Design the dry housing for the motors of a pool robot. It is closed by a separate lid from below. The datum is the centre of that lower rim.

- Two gear motors, 36 across and 97 long, lie end to end, shafts outward, 35 up. Their caps seal on faces 128 to each side, with 41 mm registers and four 3.5 screws at radius 28.
- A pump motor, 63 across and 95 long, hangs shaft up from a face 162 up: four M4 screws on a 45 circle, a 25 boss, an 8 mm shaft with a seal of 19 × 7. The propeller starts at 188.
- A 72 × 62 board on four screws (62 × 52) lies under the roof, 76 to the left; an M16 supply socket sits 80 to the right.
- The chassis takes four 4.2 screws at ±136.5 and ±42, 4 up.

It must stay dry at 2.5 m depth, in pool water up to 35 °C. 20,000 a year.

The pump motor stands above the two gear motors, so the box is a low trough, 236 by 78 mm and 88 mm high, with a round tower of 74 mm in its middle. One deep moulding leaves only the lid, the ports, the pump's shaft and screws, and the supply socket to seal.

PP with 30% glass stands pool water and is stiff enough. At 2.5 m the pressure is 0.025 MPa, and on the 72 mm wide roof, 3 mm thick, it gives 0.025 × 72² / (2 × 9) = 7 MPa.

The tower's top carries the pump motor and, above it, the seal's seat, bored 0.1 mm tight with a bead that keeps the seal in. A rim flange has fourteen lid bosses outside the sealing line and four ears for the chassis. Ribs run up the long walls from the bosses. The core is drawn downward, and two slides form the motor ports.

The part in build123d (millimetres):

```python
"""Motor box. The origin lies 36 mm under the centre of its lower rim; x runs to the right, z up."""

import math
from build123d import *

FRAME_WALL = 3  # the box's walls and roof
DRAFT = 1
FINE_DRAFT = 0.6  # bores, ribs and deep walls
ROOT_R, RIB_R = 1.2, 0.7  # inside corners between walls, and at ribs and in close quarters
CLEAR = 4.6
SMALL_PILOT = 2.8
SMALL_BOSS = 7.4
DRIVE_Z = 71
BOX_X, BOX_Y, BOX_Z, BOX_TOP, BOX_FLANGE = 118, 39, 36, 124, 4
BOX_SIDE_SCREWS = [(x, y) for x in (-108, -46, 0, 46, 108) for y in (-45.5, 45.5)]
BOX_END_SCREWS = [(x, y) for x in (-124.5, 124.5) for y in (-14, 14)]
BOX_EARS = [(x, y) for x in (-136.5, 136.5) for y in (-42, 42)]
TOWER_D, TOWER_TOP = 74, 201
MOTOR_X = 128
MOTOR_CAP_SCREW_R = 28
SHAFT_D = 8
PUMP_SEAL = (19, 7)
PUMP_PCD = 45
PUMP_BOSS_D = 25
SOCKET_X = 80
BOARD_AT = (-76, 0, 111)
BOARD_HOLES = (62, 52)


def tan(degrees):
    return math.tan(math.radians(degrees))


def polar(r, degrees):
    return r * math.cos(math.radians(degrees)), r * math.sin(math.radians(degrees))


def outline(points):
    """A closed wire through corners (u, v) or (u, v, radius)."""
    ends = []
    for before, corner, after in zip(points[-1:] + points[:-1], points, points[1:] + points[:1]):
        at, r = Vector(corner[:2]), corner[2] if len(corner) > 2 else 0
        a, b = (Vector(before[:2]) - at).normalized(), (Vector(after[:2]) - at).normalized()
        half = math.acos(max(-1, min(1, a.dot(b)))) / 2
        ends.append([at + a * (r / math.tan(half)), at + (a + b).normalized() * (r / math.sin(half) - r), at + b * (r / math.tan(half))] if r else [at])
    edges = []
    for here, there in zip(ends, ends[1:] + ends[:1]):
        edges += [Edge.make_three_point_arc(*here)] if len(here) > 1 else []
        edges.append(Edge.make_line(here[-1], there[0]))
    return Wire(edges)


def grown(points, by):
    """The same corners, with every side moved outward."""
    hand = math.copysign(1, sum(a[0] * b[1] - a[1] * b[0] for a, b in zip(points, points[1:] + points[:1])))
    moved = []
    for before, corner, after in zip(points[-1:] + points[:-1], points, points[1:] + points[:1]):
        at = Vector(corner[:2])
        a, b = (at - Vector(before[:2])).normalized(), (Vector(after[:2]) - at).normalized()
        at += Vector(a.Y + b.Y, -a.X - b.X) * (hand * by / (1 + a.dot(b)))
        r = corner[2] if len(corner) > 2 else 0
        moved.append((at.X, at.Y, r and max(r + by * hand * math.copysign(1, a.cross(b).Z), 0.4)))
    return moved


def oblong(u0, u1, v0, v1, r=0):
    return [(u0, v0, r), (u1, v0, r), (u1, v1, r), (u0, v1, r)]


def prism(plane, points, start, end, draft=0):
    """The outline at height start over the plane, drawn to height end and narrowing by the draft."""
    first = plane.offset(start) * outline(points)
    if not draft:
        return Solid.extrude(Face(first), plane.z_dir * (end - start))
    return Solid.make_loft([first, plane.offset(end) * outline(grown(points, -abs(end - start) * tan(draft)))], ruled=True)


def rod(d, start, end, draft=0):
    """A round boss or hole of diameter d at start, narrowing by the draft toward end."""
    way = Vector(end) - Vector(start)
    plane = Plane(Vector(start), z_dir=way.normalized())
    return Solid.make_cone(d / 2, d / 2 - way.length * tan(draft), way.length, plane) if draft else Solid.make_cylinder(d / 2, way.length, plane)


def turned(points):
    """The section (radius, z) revolved about z."""
    return Solid.revolve(Face(Plane.XZ * outline(points)), 360, Axis.Z)


def edges_at(part, axis, level):
    """The edges that lie level at that coordinate."""
    return part.edges().filter_by(lambda edge: all(abs((edge @ t).dot(axis.direction) - level) < 0.01 for t in (0, 0.5, 1)))


def both(shape, plane=Plane.YZ):
    return [shape, shape.mirror(plane)]


def through_x(d, spots, start, end, draft=0):
    return [rod(d, (start, y, z), (end, y, z), draft) for y, z in spots]


MOTOR_PORT_D = 41
CAP_SCREWS = [polar(MOTOR_CAP_SCREW_R, 45 + 90 * k) for k in range(4)]
BOARD_SCREWS = [(BOARD_AT[0] + a * BOARD_HOLES[0] / 2, b * BOARD_HOLES[1] / 2) for a in (-1, 1) for b in (-1, 1)]
PUMP_Z = TOWER_TOP - FRAME_WALL
PUMP_SEAL_Z = PUMP_Z + 4.6
SEAL_BOSS_TOP, SEAL_GRIP = PUMP_SEAL_Z + PUMP_SEAL[1] + 1.2, 0.05  # moulded bores are drawn that much tight on each side
SOCKET_D = 16
SOCKET_WALL = 2
END_LUG_TOP = BOX_Z + 9


def box_plan(grow=0):
    return grown(oblong(-BOX_X, BOX_X, -BOX_Y, BOX_Y, 9), grow)


def box_body(inset=0):
    with BuildPart() as body:
        add(prism(Plane.XY, box_plan(-inset), BOX_Z, BOX_TOP - inset, FINE_DRAFT))
        fillet(edges_at(body, Axis.Z, BOX_TOP - inset), ROOT_R + FRAME_WALL - inset)
        add(rod(TOWER_D - 2 * inset, (0, 0, BOX_TOP - 8), (0, 0, TOWER_TOP - inset), FINE_DRAFT))
        fillet(body.edges(Select.NEW), ROOT_R + inset)
        fillet(edges_at(body, Axis.Z, TOWER_TOP - inset), ROOT_R + FRAME_WALL - inset)
    return body.part.solid()


def motor_port():
    return rod(MOTOR_PORT_D, (BOX_X - 8, 0, DRIVE_Z), (MOTOR_X, 0, DRIVE_Z), -0.5)


def end_lug_pockets():
    """They core out the lugs at the box's ends, outside the gasket."""
    return [prism(Plane.XY, oblong(math.copysign(BOX_X + 0.7, x), x - math.copysign(3.2, x), y - 1.8, y + 1.8, 0.6), BOX_Z, END_LUG_TOP - 2.4, DRAFT) for x, y in BOX_END_SCREWS]


flange = BOX_Z + BOX_FLANGE
with BuildPart() as box:
    add(box_body())
    with BuildSketch(Plane.XY.offset(BOX_Z)):
        add(Face(outline(box_plan(4))))
        with Locations(BOX_SIDE_SCREWS):
            Circle(5)
        for x, y in BOX_END_SCREWS:
            add(Face(outline([(0, y - 5), (x + math.copysign(5, x), y - 5, 4.9), (x + math.copysign(5, x), y + 5, 4.9), (0, y + 5)])))
        for x, y in BOX_EARS:
            way = math.copysign(1, x)
            add(Face(outline([(way * 104, y - 16 * math.copysign(1, y)), (x + 4.3 * way, y - 6 * math.copysign(1, y), 4), (x + 4.3 * way, y + 6 * math.copysign(1, y), 4), (way * 104, y + 6 * math.copysign(1, y))])))
    extrude(amount=BOX_FLANGE)
    fillet(box.edges(Select.NEW).filter_by_position(Axis.Z, flange - 0.01, flange + 0.01), ROOT_R)
    add(both(rod(MOTOR_PORT_D + 9, (MOTOR_X, 0, DRIVE_Z), (BOX_X - 2, 0, DRIVE_Z), -0.5)))
    fillet(box.edges(Select.NEW), ROOT_R)
    add([prism(Plane.XY, oblong(x - 1.4, x + 1.4, math.copysign(BOX_Y - 2, y), math.copysign(BOX_Y + 4, y)), flange, BOX_TOP - 10, FINE_DRAFT) for x, y in BOX_SIDE_SCREWS])
    fillet([e for e in box.edges(Select.NEW) if e.length > 50], RIB_R)
    add([rod(SMALL_BOSS, (x, y, flange), (x, y, flange + 7.5), DRAFT) for x, y in BOX_SIDE_SCREWS])
    for x, y in BOX_END_SCREWS:  # low lugs, under the motor ports
        way, r = math.copysign(1, x), SMALL_BOSS / 2
        add(prism(Plane.XZ, oblong(way * (BOX_X - 2), x + way * r, flange - 1, END_LUG_TOP), -y - r, -y + r) & prism(Plane.YZ, oblong(y - r, y + r, 0, END_LUG_TOP), way * (BOX_X - 2), x + way * r, DRAFT))
    add([copy for boss in through_x(SMALL_BOSS, [(y, DRIVE_Z + z) for y, z in CAP_SCREWS], MOTOR_X, BOX_X - 2, -FINE_DRAFT) for copy in both(boss)])
    add(turned([(0, TOWER_TOP - 1), (15.4, TOWER_TOP - 1), (15.3, PUMP_SEAL_Z + 0.4), (PUMP_SEAL[0] / 2 + 2.7, PUMP_SEAL_Z + 0.4, ROOT_R), (PUMP_SEAL[0] / 2 + 2.6, SEAL_BOSS_TOP), (0, SEAL_BOSS_TOP)]))
    add(box_body(FRAME_WALL), mode=Mode.SUBTRACT)
    add([rod(6.4, (x, y, BOARD_AT[2]), (x, y, BOX_TOP - 1), -DRAFT) for x, y in BOARD_SCREWS])
    holes = both(motor_port()) + [copy for hole in through_x(SMALL_PILOT, [(y, DRIVE_Z + z) for y, z in CAP_SCREWS], BOX_X - 1.2, MOTOR_X) for copy in both(hole)]
    holes += [rod(SMALL_PILOT, (x, y, BOX_Z), (x, y, END_LUG_TOP)) for x, y in BOX_END_SCREWS] + end_lug_pockets()
    holes += [rod(SMALL_PILOT, (x, y, BOX_Z), (x, y, flange + 7.5)) for x, y in BOX_SIDE_SCREWS] + [rod(CLEAR, (x, y, BOX_Z), (x, y, flange)) for x, y in BOX_EARS]
    holes += [rod(2.3, (x, y, BOARD_AT[2]), (x, y, BOX_TOP - FRAME_WALL)) for x, y in BOARD_SCREWS] + [rod(SOCKET_D + 0.2, (SOCKET_X, 0, BOX_TOP - 4), (SOCKET_X, 0, BOX_TOP))]
    holes += [rod(4.3, (*polar(PUMP_PCD / 2, 45 + 90 * k), PUMP_Z), (*polar(PUMP_PCD / 2, 45 + 90 * k), TOWER_TOP)) for k in range(4)]
    holes.append(rod(30, (SOCKET_X, 0, BOX_TOP - 4), (SOCKET_X, 0, BOX_TOP - SOCKET_WALL), 10))  # seat of the supply socket's locknut
    top, bore = SEAL_BOSS_TOP, PUMP_SEAL[0] / 2 - SEAL_GRIP
    holes.append(turned([(0, PUMP_Z), (PUMP_BOSS_D / 2 + 0.05, PUMP_Z), (PUMP_BOSS_D / 2 + 0.05, PUMP_Z + 2.3), (SHAFT_D / 2 + 0.7, PUMP_Z + 2.3), (SHAFT_D / 2 + 0.7, PUMP_SEAL_Z),
                         (bore, PUMP_SEAL_Z), (bore, top - 1.2), (bore - 0.15, top - 0.9), (bore + 0.3, top), (0, top)]))  # a bead keeps the seal in
    add(holes, mode=Mode.SUBTRACT)

result = box.part
```
